The bristle roller of a robot vacuum cleaner has a core of solid ABS rod, 17 mm across, and needs a bearing pin at its free end. The cap joins the two. All lengths run from the core's end face: the core has a bore of 11 mm, 3.5 mm deep, and a fixed bearing block begins 3.3 mm outside. The steel pin is 13.5 mm long; its inner 4.9 mm are knurled to 3.2 mm, and the rest is a journal of 2.96 mm that turns in the block. The roller runs at 1,250 rpm among dust and hair. A jam puts up to 3.7 N sideways on its rim. Production is 50,000 a year, with one cap in each roller.

The cap has to hold a thin pin true in a much wider core. I mould it in ABS, like the core, so that glue bonds both equally well.

A collar, 13.4 mm across and 3 mm thick, seats on the core's end and leaves 0.3 mm to the bearing block. A plug of 10.9 mm goes 3.5 mm into the bore.

The pin's knurl is pressed into a hole of 3.16 mm. This is 5.5 mm deep, with a lead-in, so it takes the whole knurl; 1 mm of plastic closes its end and stops the pin.

A ring-shaped groove, 3.25 mm deep, is cut into the plug from its inner end. It leaves walls of about 1.3 mm on both sides in place of one thick lump that would sink. It also lets the sleeve round the pin swell without jamming the plug in the core.

The model, in CadQuery:

```python
"""Roller idle cap. z = 0 is the collar's outer face, toward the bearing block; z runs into the core, whose end face lies at z = 3."""

import math
import cadquery as cq

TALL_DRAFT = 0.55
CORE_BORE = 11
CAP_COLLAR = 3
CAP_L = 6.5


def spun(profile):
    """The solid that a profile (r, z) sweeps about the z axis."""
    return cq.Workplane("XZ").polyline(profile).close().revolve(360, (0, 0, 0), (0, 1, 0))


def roller_cap():
    """A collar, and the plug that goes into the core."""
    bore = CORE_BORE / 2
    return spun([(0, 0), (6.2, 0), (6.7, 0.5), (6.7, CAP_COLLAR), (bore - 0.05, CAP_COLLAR), (bore - 0.05, CAP_L - 0.6), (bore - 0.4, CAP_L), (0, CAP_L)])


def ring_pocket(outer, inner, z0, z1, draft):
    """A ring that has its full width at z0 and narrows toward z1."""
    inset = abs(z1 - z0) * math.tan(math.radians(draft))
    return spun([(inner / 2, z0), (outer / 2, z0), (outer / 2 - inset, z1), (inner / 2 + inset, z1)])


def seat(d, depth, lead=1):
    """A straight bore from z = 0 with a lead-in of 15 degrees at the mouth."""
    mouth = d / 2 + lead * math.tan(math.radians(15))
    return spun([(0, 0), (mouth, 0), (d / 2, lead), (d / 2, depth), (0, depth)])


cap = (
    roller_cap()
    .cut(ring_pocket(8.2, 5.8, CAP_L, CAP_L / 2, TALL_DRAFT))
    .cut(seat(3.16, CAP_L - 1, lead=0.5))
)

result = cap
```
